The last small gear between a gripper's reducer and its jaws. Depths are from the inner face of the side frame.

- Mating gear: 26 teeth, module 1.25, 20°, profile shift -0.2, centre 22.77 mm away, teeth from depth 0.3 mm on. Ratio 2.6.
- A second toothed sector starts at depth 15.0 mm and must not be touched.
- Frame bush: bore 6.05 mm, reaching 6 mm into the frame from its inner face.
- Reducer output: hexagon socket 6.05 mm across flats, 5.2 mm deep, mouth at depth 14.9 mm.
- A 2 mm release pin slides through the middle of the whole drive.
- Torque: 6.8 N m at full grip, in both directions, at low speed with grease.

One is needed per gripper, 100 a year.

A ratio of 2.6 against 26 teeth means ten teeth. That few would be undercut, so the profile is shifted by +0.4. The shift sharpens the tips, and the outside is turned to 15.8 mm instead of 16.0 to keep a land.

At 6.25 mm pitch radius the torque puts 1,090 N on the teeth. The teeth are 14.5 mm long, nearly all the room, and 14.4 mm of that is in mesh. The root stress is 1,090 / (14.4 x 1.25) x 4.5, about 270 MPa. The flanks are loaded harder, hence 16MnCr5, case-hardened to 58 HRC, 0.3 mm deep.

Gear and shaft are one piece, because a bore for a separate shaft would thin the teeth's rim. One end is a journal ground to 5.95 mm for the bush. The other is a 6 mm hexagon shank for the socket, at 6,800 / 40 mm³ = 170 MPa in torsion. A 2.2 mm bore passes the release pin.

The part in OpenSCAD (millimetres):

```openscad
/* Pinion. Z = 0 is the teeth's end beside the frame, at depth 0.2 mm; the journal points to -Z, into the frame. */

$fn = 96;
eps = 0.01;

LEAD = 0.4;  // lead-in chamfer
PLAY = 0.05;  // running fit
GAP = 0.2;  // clearance of the release pin in its bore, on the diameter
RELEASE_PIN = 2;
OUTPUT_D = 6;
PINION_SHANK = 5.2;
PINION_JOURNAL = 5.7;
MODULE = 1.25;
PINION_TEETH = 10;
PINION_SHIFT = 0.4;
BACKLASH = 0.05;
PINION_T = 14.5;
PINION_TIP = 15.8;

journal = OUTPUT_D - PLAY;

function polar(r, angle) = r * [cos(angle), sin(angle)];

module boss(d, z0, z1) {
    translate([0, 0, z0]) cylinder(d = d, h = z1 - z0);
}

// Revolves a profile of (diameter, z) points about Z.
module turn(profile) {
    rotate_extrude() polygon([for (p = profile) [p[0] / 2, p[1]]]);
}

module hexagon(flats, z0, z1) {
    translate([0, 0, z0]) cylinder(d = flats / cos(30), h = z1 - z0, $fn = 6);
}

// Involute outline at 20 degrees, with a tooth on +X.
module gear(teeth, shift = 0) {
    pressure = 20;
    pitch = MODULE * teeth / 2;
    base = pitch * cos(pressure);
    root = pitch + (shift - 1.25) * MODULE;
    tip = pitch + (shift + 1) * MODULE;
    thickness = MODULE * (PI / 2 + 2 * shift * tan(pressure)) - BACKLASH;

    function involute(angle) = tan(angle) * 180 / PI - angle;
    function half(r) = thickness / 2 / pitch * 180 / PI + involute(pressure) - involute(acos(min(base / r, 1)));

    steps = 20;
    radii = [for (k = [0:steps]) base + (tip - base) * k / steps];

    circle(root);
    for (k = [0:teeth - 1])
        rotate(360 * k / teeth)
            polygon(concat(
                [[0, 0]],
                [for (r = radii) polar(r, -half(r))],
                [for (i = [steps:-1:0]) polar(radii[i], half(radii[i]))]
            ));
}

difference() {
    union() {
        linear_extrude(PINION_T)
            intersection() {
                circle(d = PINION_TIP);
                gear(PINION_TEETH, PINION_SHIFT);
            }
        turn([
            [0, eps],
            [journal, eps],
            [journal, LEAD - PINION_JOURNAL],
            [journal - 2 * LEAD, -PINION_JOURNAL],
            [0, -PINION_JOURNAL]
        ]);
        hexagon(OUTPUT_D, PINION_T - eps, PINION_T + PINION_SHANK);
    }
    boss(RELEASE_PIN + GAP, -PINION_JOURNAL - eps, PINION_T + PINION_SHANK + eps);
}
```
